We need the body of a robot joint, 800 a year. It holds the drive, and a side port carries the next piece. Datum: the joint's axis, and the reducer's rear flange face at z = 0; the output points to -z.

- Drive: a 147 mm reducer flange, 11 mm thick, and behind it a 5 mm carrier flange with a 120.9 mm pilot. Twelve M5 x 25 screws on a 132 mm circle come from the front, with a 3 mm dowel at 195°.
- Front: a 151 x 141 x 5 mm lip seal; the next link turns from z = -24.
- Port, toward +x, where angles start: a spigot 133.9 mm across and 18 mm long, with a 150 mm shoulder 116 mm from the axis, centred at z = 74. Its twelve radial M6 threads lie 10.5 mm from the shoulder, under a rubber band; a notch for a 3 mm dowel, midway between two of them, faces +z.
- Rear: a cover 160 mm across, bore 154.8 mm, from z = 153.8, 0.8 mm clear of the body's shoulder, sealed by a 2 mm O-ring.

Peak torque is 420 N m. Dust and splashes.

Two crossing barrels with a room inside make a natural casting. At 800 a year I choose sand with a single core, in A356. Both ends and the port are then machined, and the outside is powder coated.

The main barrel is 160 mm across with a 5 mm wall, and the port 150 mm. A 6 mm blend softens the crease between them, where load turns the corner.

Inside, a 14 mm thick ring takes the drive. The M5 screws pass 16 mm of flanges and hold 9 mm deep in it, nearly two diameters of thread in aluminium. The ring's 121 mm bore centres the carrier.

The port's wall is weakest under the band's groove, 6.5 mm thick and cut by twelve countersunk holes that take about a quarter of it. Peak torque as bending gives 420,000 / (π x 70² x 6.5 x 0.75) = 6 MPa.

At the rear a turned neck, 154 mm across and 6.5 mm long, enters the cover and carries the O-ring in a groove.

The model, in build123d:

```python
"""Large housing."""

import math
from functools import cache
from build123d import *

class Sizes:
    """A set of named sizes."""

    def __init__(self, **sizes):
        self.__dict__.update(sizes)


JOINT_GAP = 1  # between a housing and the link that turns against it
CLEAR = {2: 2.4, 3: 3.4, 4: 4.5, 5: 5.5, 6: 6.6, 8: 9}  # clearance holes
SUNK_HEAD = 2.24  # ISO 10642, in diameters
SINK = 0.35  # radial screw heads lie this far under the floor of the band's groove
PIN, PIN_LENGTH = 3, 10  # clocking dowels
PRESS = 0.02  # the hole that holds a dowel is reamed this much under it
LEAD = 0.5  # lead-in chamfers
STOCK = 2  # machining stock on castings
SOCKET_L = Sizes(outer=150, bore=134, spigot=18, inner=113, m=6, screw=16, count=12, lip=2, band=17, band_t=1.5)
GEAR_SCREWS = 12  # in the reducer's flange, and again in its output
GEAR_32 = Sizes(size=32, od=147, flange=11, pcd=132, m=5, body=115, depth=32.5, out=25, input=39.5, bore=36, shaft=44, out_d=97, out_pcd=72,
                in_d=54, in_pcd=45, in_m=4, series="high-torque ", ratio=120, rated=178, mean=281, peak=459, grams=(3060, 900, 400))
EFFICIENCY = 0.7
MOTOR_100 = Sizes(od=100, stack=20, ends=6, gap_d=75, bore=62, rim=2.5, slots=24, poles=28, torque=3.2, per_amp=0.143, lead=5, lead_r=44, way=(13, 10), grams=(339, 270, 224))
BRAKE_3 = Sizes(od=80, length=21, pcd=72, screw=25, torque=3, watts=8, grams=(430, 55))
RING_WIDTH = 4
RING_HUB = Sizes(long=4, wall=2.5, m=2.5, screw=3)  # of a motor's ring, with a set screw on one of the shaft's flats
RING_FOOT = 0.5  # under an output ring, which bears on its bearing's inner ring alone
HUB = 4
PLATE_T, BOARD_T = 4, 1.6  # an end shield's plate, as wide as its bearing; servo board
SHIELD_L = Sizes(d=95, bore=82, high=30, window=30, rib=(6, 50), rib_x=-35.5, anchor_x=51.5, screw=40, bearing=(20, 27, PLATE_T), code=6704, nut=(24, 3), pitch=1)
BOARD_PILLAR = 12
NECK = 6.5
NECK_PLAY = 0.4
CORD_GROOVE, CORD_AT, CORD_ROOM = 2.7, 3.1, 1.7  # width, place along the neck, and radial room
BOARD_L = Sizes(name="Large", size="Large", shield=SHIELD_L, d=104, hole=30, pillar_r=44, ring=44, tie_r=20, amps=(21, 35), flats={0: 42, 90: 44, 180: 44}, sockets={
    "port power": ("XT30", 0, 39, -8, 1), "port bus": ("GH4", 0, 42, 8, 1), "motor": ("MR60", 180, 44, 0, 1),
    "tube power": ("XT30", 270, 22.5, -3, -1), "tube bus": ("GH4", 45, 22.5, 0, -1),
    "brake": ("GH2", 90, 44, -13, 1), "output encoder": ("SH6", 90, 44, 0, 1), "motor encoder": ("SH6", 90, 44, 13, 1)})


def module(**sizes):
    """A joint's sizes, with the heights of its stack above the reducer's seat."""
    j = Sizes(**sizes)
    j.face = j.front + JOINT_GAP  # the next link begins this far before the seat
    j.rotor_z = j.gear.input + 1
    j.stator_z = j.rotor_z + 2
    j.hub_z = j.gear.input + j.hub
    j.wall_z = j.back - j.rear_wall
    j.plate_z = j.back + j.board.shield.high
    j.motor_ring_z = j.plate_z - 0.5 - RING_WIDTH - RING_HUB.long
    j.output_ring_z = j.plate_z + PLATE_T
    j.nut_z = j.output_ring_z + RING_FOOT + RING_WIDTH
    j.board_z = j.plate_z + PLATE_T + BOARD_PILLAR
    j.boss_z = j.board_z + BOARD_T + j.pillar
    j.tube_from, j.tube_to = -j.gear.out - j.web - HUB, j.nut_z + j.board.shield.nut[1] + 1
    j.tail, j.ring_bore, j.flats, j.tube_seat = j.bearing[0] - 0.2, j.bearing[0] - 1, j.bearing[0] - 1.2, j.tube - 0.4
    j.neck = j.d - 2 * (j.cover_wall + NECK_PLAY)
    lasting, peak = (amps * j.motor.per_amp for amps in j.board.amps)
    j.rated = min(j.gear.mean, round(min(j.motor.torque, lasting) * j.gear.ratio * EFFICIENCY))
    j.peak = min(j.gear.peak, round(peak * j.gear.ratio * EFFICIENCY))
    return j


LARGE = module(name="Large", d=160, front=23, port_z=74, port=116, socket=SOCKET_L, seam=153, cover=18, skirt=7, edge=26, blend=6,
               wall=5, cover_wall=2.6, collar=145, ring=14, seal=(151, 141, 5), gear=GEAR_32, motor=MOTOR_100, brake=BRAKE_3, board=BOARD_L,
               carrier_flange=5, pilot=121, can=108, back=79.5, rear_wall=9, hub=26, bearing=(25, 37, 7), shaft_bore=21.5, tube=20, tube_wall=1.5,
               tube_stock=25, web=9, gear_screw=25, output_screw=16, pillar=30, run=58, speed=120)
CARRIER_PIN_ANGLE = 195
UP = (Align.CENTER, Align.CENTER, Align.MIN)
DOWN = (Align.CENTER, Align.CENTER, Align.MAX)


def section(points):
    """Half a section to revolve about z, from corners (radius, height)."""
    with BuildSketch(Plane.XZ) as sketch:
        with BuildLine():
            Polyline(*points, close=True)
        make_face()
    return sketch.sketch


def ring_section(inner, outer, low, high):
    return section([(inner / 2, low), (outer / 2, low), (outer / 2, high), (inner / 2, high)])


def polar(r, angle):
    return r * math.cos(math.radians(angle)), r * math.sin(math.radians(angle))


def circle_of(pcd, count, start=0):
    return [polar(pcd / 2, start + 360 * k / count) for k in range(count)]


def radial(r, z, angle):
    """A place on a round face, with its z pointing outward."""
    return Rot(0, 0, angle) * Pos(r, 0, z) * Rot(0, 90, 0)


def screw_angles(s):
    """A socket's radial screws; its dowel lies between two of them, at 0."""
    return [360 * (k + 0.5) / s.count for k in range(s.count)]


def screw_line(s):
    return s.lip + s.band / 2


def groove_r(s):
    return s.outer / 2 - s.band_t


def port_frame(j):
    """The mouth of a housing's side socket."""
    return Location(Plane((j.port, 0, j.port_z), x_dir=(0, 0, 1), z_dir=(1, 0, 0)))


@cache
def socket_cuts(s):
    """What is cut from a socket whose mouth lies on z = 0: bore, band groove, countersunk holes and dowel hole."""
    r, z = s.bore / 2, -screw_line(s)
    with BuildPart() as cuts:
        revolve(section([(0, 0), (r + LEAD, 0), (r, -LEAD), (r, -s.spigot - 1), (0, -s.spigot - 1)]), Axis.Z)
        revolve(ring_section(2 * groove_r(s), s.outer + 2, -s.lip - s.band, -s.lip), Axis.Z)
        head = SUNK_HEAD * s.m / 2 + SINK
        with Locations(*[radial(groove_r(s) + 0.05, z, a) for a in screw_angles(s)]):
            Cylinder(CLEAR[s.m] / 2, PIN_LENGTH, align=DOWN)
            Cone(1, head + 0.05, head - 0.95, align=DOWN)
        with Locations(radial(groove_r(s) + 0.05, z, 0)):
            Cylinder((PIN - PRESS) / 2, PIN_LENGTH, align=DOWN)
    return cuts.part


@cache
def housing_outside(j):
    """Barrel and port with their blend, longer than the finished housing at all three mouths."""
    with BuildPart() as outside:
        with Locations((0, 0, -j.front - 10)):
            Cylinder(j.d / 2, j.front + j.seam + NECK + 20, rotation=(0, 0, 180), align=UP)
        with Locations(port_frame(j) * Pos(0, 0, 10)):
            Cylinder(j.socket.outer / 2, j.port + 10, align=DOWN)
        crease = [e for e in outside.edges() if e.geom_type not in (GeomType.CIRCLE, GeomType.LINE)]
        fillet(crease, j.blend)
    return outside.part


@cache
def housing_room(j, past=12):
    """The room inside a housing as cast, running out past each mouth: the reducer's ring stands in it, and a collar at the rear."""
    inside, ring_back, s = j.d / 2 - j.wall, j.carrier_flange + j.ring, j.socket
    front, bore = j.gear.od / 2 + 0.5 - STOCK, j.pilot / 2 - STOCK
    floor = j.port - s.spigot - 1
    with BuildPart() as room:
        with Locations(port_frame(j) * Pos(0, 0, -j.port)):
            Cylinder(s.outer / 2 - j.wall, floor - 3, align=UP)
            with Locations((0, 0, floor - 3)):
                Cone(s.outer / 2 - j.wall, s.bore / 2 - STOCK, 3 + STOCK, align=UP)
        split(bisect_by=Plane.XY.offset(ring_back + 1), keep=Keep.TOP)
        with Locations(port_frame(j) * Pos(0, 0, past)):
            Cylinder(s.bore / 2 - STOCK, past + s.spigot + 1 - STOCK, align=DOWN)
        revolve(section([(0, -j.front - past), (front, -j.front - past), (front, j.carrier_flange - 2 * STOCK),
                         (front - STOCK, j.carrier_flange - STOCK), (bore, j.carrier_flange - STOCK), (bore, ring_back), (inside - 2.5, ring_back), (inside, ring_back + 2.5),
                         (inside, j.seam - 7), (j.collar / 2, j.seam - 3), (j.collar / 2, j.seam + NECK + past), (0, j.seam + NECK + past)]).rotate(Axis.Z, 180), Axis.Z)
    return room.part


def cord_root(j):
    return j.neck + 2 * (NECK_PLAY - CORD_ROOM)


def housing_bores(j):
    """From the front: seal seat, room for the reducer's flange, and the carrier's pilot bore"""
    seal, seal_z, seat, pilot = j.seal[0] / 2, LEAD + j.seal[2] - j.front, j.gear.od / 2 + 0.5, j.pilot / 2
    return [(seal + LEAD, -j.front), (seal, LEAD - j.front), (seal, seal_z), (seat, seal_z), (seat, j.carrier_flange),
            (pilot + LEAD, j.carrier_flange), (pilot, j.carrier_flange + LEAD), (pilot, j.carrier_flange + j.ring + 0.5)]


j = LARGE

end, bores = j.seam + NECK, housing_bores(j)
with BuildPart() as housing:
    add(housing_outside(j))
    with Locations((j.port, 0, -j.front)):
        Box(2 * j.port, 2 * j.d, j.front + end, align=(Align.MAX, Align.CENTER, Align.MIN), mode=Mode.INTERSECT)
    add(housing_room(j), mode=Mode.SUBTRACT)
    revolve(section([(0, -j.front), *bores, (0, bores[-1][1])]), Axis.Z, mode=Mode.SUBTRACT)
    # neck for the cover, with its O-ring groove
    neck, root, groove = j.neck / 2, cord_root(j) / 2, j.seam + CORD_AT
    revolve(section([(j.d / 2 + 8, j.seam), (neck, j.seam), (neck, groove - CORD_GROOVE / 2), (root, groove - CORD_GROOVE / 2), (root, groove + CORD_GROOVE / 2),
                     (neck, groove + CORD_GROOVE / 2), (neck, end - LEAD), (neck - LEAD, end), (j.d / 2 + 8, end)]), Axis.Z, mode=Mode.SUBTRACT)
    add(port_frame(j) * socket_cuts(j.socket), mode=Mode.SUBTRACT)
    with BuildSketch(Plane.XY.offset(j.carrier_flange)):
        with Locations(*circle_of(j.gear.pcd, GEAR_SCREWS)):
            Circle(j.gear.m / 2)
        with Locations(polar(j.gear.pcd / 2, CARRIER_PIN_ANGLE)):
            Circle((PIN - PRESS) / 2)
    extrude(amount=j.ring + 2.5, mode=Mode.SUBTRACT)

result = housing.part
```
